Solder joints and wires on a servo's control board, at up to 8.4 V, must not touch the two aluminium walls that face it, 8.4 mm apart. Each wall is flat for 4.1 mm either side of its centreline and 18 mm high from the bay's floor; a metal tongue slides down against it from the open end, starting 3.8 mm to one side of the centreline and reaching to 14.5 mm above the floor. Two are fitted per servo, 6,000 a year.

The board's back is 2.4 mm from one wall. Its eight wire joints lie within 3 mm of the centreline and up to 14.1 mm above the floor, but for two: the supply's, 3.8 mm to the side away from the tongue and 15.3 mm up, and the ground's, 2 mm to that side and 16.5 mm up. Near the open end a screw head comes within 0.1 mm of the other wall, down to 16.9 mm above the floor.

At 8.4 V any unbroken film insulates, so thickness is set by handling and by the space in the bay. I choose self-adhesive PET, 0.1 mm thick.

The width is 8 mm, set 0.5 mm off the centreline to the side away from the tongue. It passes the tongue with only 0.3 mm to spare, so it has to be placed with a jig, or the tongue may catch its edge and peel it. On the other side it runs 0.4 mm past the flat part, where the wall curves in by only 0.03 mm and the film bends with it. The length is 17.4 mm from the floor, which covers most of the wall and stops 0.6 mm short of the open end.

A plain film of 7.4 by 15.6 mm, centred, would miss two joints: the supply's centre would lie 0.1 mm beyond its side, and the ground's 0.9 mm above its end, both facing bare aluminium. This one reaches 0.7 mm past the supply's centre, 0.9 mm past the ground's and at least 0.5 mm past the others.

At the other wall that length would run under the screw head, which lies wholly on the tongue's side of the centreline. On that side the film's end is therefore cut back by 1.2 mm over a width of 4 mm, and stops 0.7 mm below the head.

Corners are rounded to R0.5 so that they don't lift. Both ends are cut back alike, so one die-cut shape serves both walls: for the second it is turned end for end, which keeps the cuts on the tongue's side.

The part in build123d (millimetres):

```python
"""Insulator."""

from build123d import *

FILM_W, FILM_L, FILM_T, FILM_R = 8, 17.4, 0.1, 0.5
CUT_W, CUT_L = 4, 1.2  # clears the screw head; at both ends, so that one shape serves both walls

with BuildPart() as part:  # self-adhesive film; the tongue's side is +X
    with BuildSketch() as outline:
        Rectangle(FILM_W, FILM_L)
        with Locations((FILM_W / 2, FILM_L / 2), (FILM_W / 2, -FILM_L / 2)):
            Rectangle(2 * CUT_W, 2 * CUT_L, mode=Mode.SUBTRACT)
        fillet(outline.vertices(), FILM_R)
    extrude(amount=FILM_T)

result = part.part
```
